- Frame of a small diaphragm air pump: holds motor and diaphragm in place.
- Datum: the shaft axis, crossed at right angles by the diaphragm's axis; heights from the shaft, in mm.
- Motor: 24.4 across, front face 6.5 from the diaphragm's axis, with a 6 boss and M2 threads 8.5 to each side of the shaft. The crank reaches to 4 from the diaphragm's axis.
- Diaphragm: rim 14 to 17.2 across, 1.5 thick, to be squeezed 20%. It is clamped at 16.5 height and moves ±0.5, with 0.4 spare above.
- Two plates on top: 22 square, 6.5 high together, with 2.4 holes at 16 pitch for 2.2 × 13 tapping screws. Each has an edge notch about 3.3 × 1.3 or larger, centred 3 toward the motor; they must fit only one way.
- Housing ribs: 22.2 apart along the shaft.
- Load: 2.8 N on the diaphragm, 67 times a second.
- 10 to 40 °C; 20,000 a year.

The diaphragm has only 0.4 mm to spare at the top of its stroke, so the distance from shaft to clamping face must not depend on assembly. One ABS moulding sets it: a plate for the diaphragm and, at right angles, a wall for the motor.

The wall is about 2 mm thick and fits between crank and motor. A 6.1 mm hole centres the motor's boss, and two 2.2 mm holes take its screws. The diaphragm's 2.8 N, 5.5 mm off, bends the 11 mm of width left beside these holes with 2.8 × 5.5/(11 × 2²/6) = 2 MPa.

The plate's 14 mm opening lets the rod through. Round it a recess 1.2 mm deep takes the 1.5 mm rim, so tightening until plastic meets plastic gives the 20% squeeze.

Bosses under the corners lengthen the 1.8 mm pilot holes to 5 mm for tapping screws. An off-centre tab, 3 × 1 mm, rises 5.5 mm through the notches, so neither plate can go on turned.

The part in build123d (millimetres):

```python
"""Pump bracket."""

from math import radians, tan
from build123d import *

DRAFT = 0.6
LEAN = tan(radians(DRAFT))
PILOT = 1.8
MOTOR_SCREWS = [(-8.5, 0), (8.5, 0)]
ROD_X = -6.5
PLATE_T = 2
PUMP_W, PUMP_PITCH, CHAMBER_R, RIM_R, RIM_H = 22, 16, 7, 8.6, 1.2
TABLE_Z = 14
CHAMBER_Z = 16.5
TOP_Z = 23


def pin(radius, start, way, length, lean=0):
    """A round pin that grows by lean along its way."""
    plane = Plane(start, z_dir=way)
    return Solid.make_cone(radius, radius + lean * length, length, plane) if lean else Solid.make_cylinder(radius, length, plane)


def pilot(start, way, depth):
    return pin(PILOT / 2, start, way, depth, -LEAN)


def drafted(x0, x1, y0, y1, z0, z1, lean=LEAN):
    """A block with these sizes at z0 that grows toward z1."""
    ends = ((z0, 0), (z1, lean * abs(z1 - z0)))
    return Solid.make_loft([Wire.make_polygon([(x0 - g, y0 - g, z), (x1 + g, y0 - g, z), (x1 + g, y1 + g, z), (x0 - g, y1 + g, z)]) for z, g in ends], True)


def pump_plate(z0, z1):
    """A plate of the pump's stack, about the diaphragm's axis."""
    with BuildPart() as plate:
        with BuildSketch(Plane.XY.offset(z0)):
            RectangleRounded(PUMP_W, PUMP_W, 3)
        extrude(amount=z1 - z0, taper=DRAFT)
    return plate.part


PUMP_SCREWS = [(x * PUMP_PITCH / 2, y * PUMP_PITCH / 2) for x in (-1, 1) for y in (-1, 1)]


def pump_key(gap, lean=LEAN):
    """A tab of the bracket that narrows upward by lean; the two plates on top go over it only one way."""
    edge = PUMP_W / 2 - 0.15
    return drafted(1.5 - gap, 4.5 + gap, edge - 1 - gap, edge + 5 * gap, TOP_Z - 1 + 10 * gap, CHAMBER_Z - 0.5, lean)


with BuildPart() as bracket:
    add([pump_plate(TABLE_Z, CHAMBER_Z), pump_key(0)])
    with Locations((0, 0, CHAMBER_Z)):
        CounterBoreHole(CHAMBER_R, RIM_R + 0.4, RIM_H)
    for z, grow in ((-5, 0), (TABLE_Z, 0.2)):  # the motor's wall
        with BuildSketch(Plane.XY.offset(z)):
            with Locations((-ROD_X, 0)):
                Rectangle(PLATE_T + grow - 0.05, PUMP_W - 0.6 + 2 * grow, align=(Align.MAX, Align.CENTER))
    loft()
    add([pin(2.4, (x, y, 11.5), (0, 0, 1), 2.5, LEAN) for x, y in PUMP_SCREWS])
    add([pilot((x, y, CHAMBER_Z), (0, 0, -1), 5) for x, y in PUMP_SCREWS], mode=Mode.SUBTRACT)
    with BuildSketch(Plane.YZ):
        Circle(3.05)
        with Locations(MOTOR_SCREWS):
            Circle(1.1)
    extrude(amount=8, mode=Mode.SUBTRACT)

result = bracket.part
```
